Design the pivot on which a drone's small camera head tilts through 90 degrees. One is fitted at each side of the head, from outside, through a fixed cheek; 200,000 a year, and one design should serve both sides.

All distances run outward from the head's middle, along the tilt axis, in mm:

- Head wall from 12.4 to 13.5, with a 5.2 hole that turns on this part.
- Cheek from 14 to 19. A 5.2 bore runs to 15.3, then a cup opens to 12.9 across at its mouth. A key on the cup's floor is 2 wide and 1.5 high, its inner edge 5.05 from the axis.
- On the right only, a servo in the head ends at 9.5. Its shaft, 3 across with flats 2.2 apart, one of them facing the key, reaches 12.7. The shaft must be held still without backlash; the servo slips at 20 mN m.
- A knock puts 10 N across each pivot.
- Nothing may stand beyond 23.

Since the servo sits in the moving head, its shaft has to be fixed to the cheek. The cap therefore does three jobs in one ABS moulding: it closes the cup, carries the head and holds the shaft.

A trunnion of about 5 mm runs inward to 9.7 mm, just clear of the servo's case. Its end has a socket 3 mm deep with flats 2.14 mm apart, 0.06 mm tighter than the shaft's, so there is no backlash. On the left the same socket stays empty.

The skirt is 12.7 mm across and fits the cup with 0.1 mm all round. A 2.2 mm slot in it takes the key. At about 6 mm radius, 20 mN m is only some 3 N there. The slot's 0.2 mm of play would let the shaft rock by about 2 degrees, and the loose skirt would not keep the cap in, so the cap is glued into the cup, with glue round the key too. The 10 N knock shears the trunnion with less than 1 MPa. It bends it harder: the trunnion joins the rest of the cap only at 19.2 mm, some 6.3 mm from the middle of the head's wall, so 63 N mm on a section modulus of 13 mm³ gives about 5 MPa. ABS bears some 40 MPa.

The space between skirt and trunnion is hollow, and a small core runs up the trunnion, so the plastic sinks less. The cap's end is still 2.1 mm thick, nearly twice the skirt, and the trunnion's 1.7 mm wall meets it from behind, so a slight sink may show on its face. The part is widest level with the cheek's face, and the mould parts there. The stepped outside ends at 21.3 mm.

The model, in OpenSCAD:

```openscad
// Cheek cap. Closes a cheek and carries a trunnion into the head; on the right the servo's shaft is pressed into its socket, tight on both flats.

$fn = 96;
eps = 0.01;

WALL = 1.1;
DRAFT = 1;
SERVO_X1 = 9.5;
SERVO_SHAFT = 3;
SERVO_FLATS = 2.2;
SERVO_SHAFT_L = 3.2;
SERVO_GRIP = 0.06;
TRUNNION_D = 5;
CHEEK_Y0 = 14;
CHEEK_Y1 = 19;
CUP_R = 6.45;
CHEEK_CAP = [[6.3, 20.2], [5, 20.4], [4.8, 21.3]];  // radius of each step, and its distance outward, which is the model's z

CUP_FLOOR = CHEEK_Y0 + WALL + 0.2;

skirt = CUP_R - 0.1;
tip = SERVO_X1 + 0.2;
inside = CHEEK_Y1 + 0.2;
lean = (CHEEK_Y1 - CUP_FLOOR) * tan(DRAFT);

module body() {
    rotate_extrude()
        polygon(concat(
            [
                [0, tip],
                [TRUNNION_D / 2 - 0.3, tip],
                [TRUNNION_D / 2 - 0.03, tip + 0.3],
                [TRUNNION_D / 2 + 0.06, inside],
                [skirt - 1.2, inside],
                [skirt - 1.1, CUP_FLOOR],
                [skirt - lean, CUP_FLOOR],
                [skirt, CHEEK_Y1]
            ],
            CHEEK_CAP,
            [[0, CHEEK_CAP[2][1]]]
        ));
}

// A notch through the skirt's rim.
module notch() {
    translate([CUP_R - 0.5 - 2 / 2, -2.2 / 2, CUP_FLOOR - eps])
        cube([2, 2.2, 1.6 + eps]);
}

// The socket for the shaft's flats, and the narrowing bore beyond it.
module socket() {
    translate([0, 0, tip - eps])
        linear_extrude(SERVO_SHAFT_L - 0.2 + eps)
            intersection() {
                circle(SERVO_SHAFT / 2 + 0.05);
                square([SERVO_FLATS - SERVO_GRIP, SERVO_SHAFT + 1], center = true);
            }
    bore_r = (SERVO_FLATS - 0.3) / 2;
    translate([0, 0, tip])
        cylinder(h = inside - tip, r1 = bore_r, r2 = bore_r - (inside - tip) * tan(0.5));
}

difference() {
    body();
    notch();
    socket();
}
```
